At each end of a row of two C cells, a contact must carry 0.94 A at the rated load, and more at stall, to a soldered lead and keep pressing on the cell. Measured from the contact's lower edge and its back plane, the plastic slot that holds it is 17.0 wide at a height of 18 and has lips that leave a window of 13.4, the bay's end wall lies 0.3 behind, the cell's axis is 12.6 up, and the end of a full-length cell stands 3.2 in front; one contact meets a plus cap 7 across, the other a flat minus face. The contact is pushed in from below and must then stay put, its lead leaves through an opening 9 wide that starts 22.6 up, and in a fall the cell may run 0.9 closer; 200,000 are needed a year.

Spring, conductor and solder tag can be one stamping, so I use 0.25 spring steel, nickel plated for contact and soldering.

A tongue 7 wide is cut free from the middle of a 16.4 plate, with 0.8 clear on each side, and passes through the slot's window. Against a full-length cell it rises at 14.5 degrees and its crest touches at 3.2. It is formed steeper than that, so that it presses and can follow shorter cells. The crest lies about 14 up, well within the 7 mm cap.

Beyond the crest, a tail of 3.2 bends back. It meets the end wall within the cell's 0.9 of extra travel and props the tongue before it is overbent.

Barbs make the plate 17.5 across at a height of 18. They bite about 0.25 into each side of the slot. The tag on top is 3 × 5, with a 1.5 hole for the lead.

CAD program (CadQuery, mm):

```python
"""Cell contact."""

import math
import cadquery as cq

CONTACT_T = 0.25
CONTACT_W = 16.4
CONTACT_L = 22.6
BARB = 0.55
BARB_AT = 18
TAG_W, TAG_L, TAG_HOLE = 3, 5, 1.5
TONGUE_ROOT, TONGUE_W, TONGUE_L, TONGUE_TAIL, TONGUE_R, TONGUE_RISE, TONGUE_BACK, TONGUE_GAP = 2.5, 7, 11.5, 3.2, 1, 14.5, 55, 0.8  # its tail meets the wall before it is overbent


def contact_outline():
    """The contact's blank, as (x, y, corner radius): x runs up the bay's end wall."""
    half, tip = CONTACT_W / 2, CONTACT_L + TAG_L
    barb = [(BARB_AT - 0.4, half, 0), (BARB_AT, half + BARB, 0), (BARB_AT + 2, half, 0)]
    return [(0, -half, 0.5), *[(x, -y, r) for x, y, r in barb], (CONTACT_L, -half, 0.5), (CONTACT_L, -TAG_W / 2, 0.3), (tip, -TAG_W / 2, 1),
            (tip, TAG_W / 2, 1), (CONTACT_L, TAG_W / 2, 0.3), (CONTACT_L, half, 0.5), *barb[::-1], (0, half, 0.5)]


def tongue_bends():
    """The lengths that the tongue's two bends take in the flat."""
    return [math.radians(angle) * (TONGUE_R + CONTACT_T / 2) for angle in (TONGUE_RISE, TONGUE_BACK)]


def tongue_side(height):
    """The points along one side of the tongue, at a height in the sheet's thickness: each bend has its start, middle and end."""
    rise, tail = math.radians(TONGUE_RISE), math.radians(TONGUE_RISE - TONGUE_BACK)
    root_r, crest_r = TONGUE_R + CONTACT_T - height, TONGUE_R + height
    root = [(TONGUE_ROOT + root_r * math.sin(a), TONGUE_R + CONTACT_T - root_r * math.cos(a)) for a in (0, rise / 2, rise)]
    x = root[-1][0] + TONGUE_L * math.cos(rise) + crest_r * math.sin(rise)
    z = root[-1][1] + TONGUE_L * math.sin(rise) - crest_r * math.cos(rise)
    crest = [(x - crest_r * math.sin(a), z + crest_r * math.cos(a)) for a in (rise, (rise + tail) / 2, tail)]
    end = (crest[-1][0] + TONGUE_TAIL * math.cos(tail), crest[-1][1] + TONGUE_TAIL * math.sin(tail))
    return [*root, *crest, end]


length = sum(tongue_bends()) + TONGUE_L + TONGUE_TAIL
contact = cq.Workplane("XY").polyline([corner[:2] for corner in contact_outline()]).close().extrude(CONTACT_T)
for x, y, radius in contact_outline():
    if radius:
        contact = contact.edges(cq.selectors.NearestToPointSelector((x, y, CONTACT_T / 2))).fillet(radius)

openings = (
    cq.Workplane("XY")
    .moveTo(TONGUE_ROOT + (length + TONGUE_GAP) / 2, 0)
    .rect(length + TONGUE_GAP, TONGUE_W + 2 * TONGUE_GAP)
    .moveTo(CONTACT_L + TAG_L - TAG_W / 2, 0)
    .circle(TAG_HOLE / 2)
    .extrude(CONTACT_T)
)

under, over = tongue_side(0), tongue_side(CONTACT_T)
tongue = (
    cq.Workplane("XZ")
    .moveTo(*under[0])
    .threePointArc(under[1], under[2])
    .lineTo(*under[3])
    .threePointArc(under[4], under[5])
    .lineTo(*under[6])
    .lineTo(*over[6])
    .lineTo(*over[5])
    .threePointArc(over[4], over[3])
    .lineTo(*over[2])
    .threePointArc(over[1], over[0])
    .close()
    .extrude(TONGUE_W / 2, both=True)
)

result = contact.cut(openings).union(tongue)
```
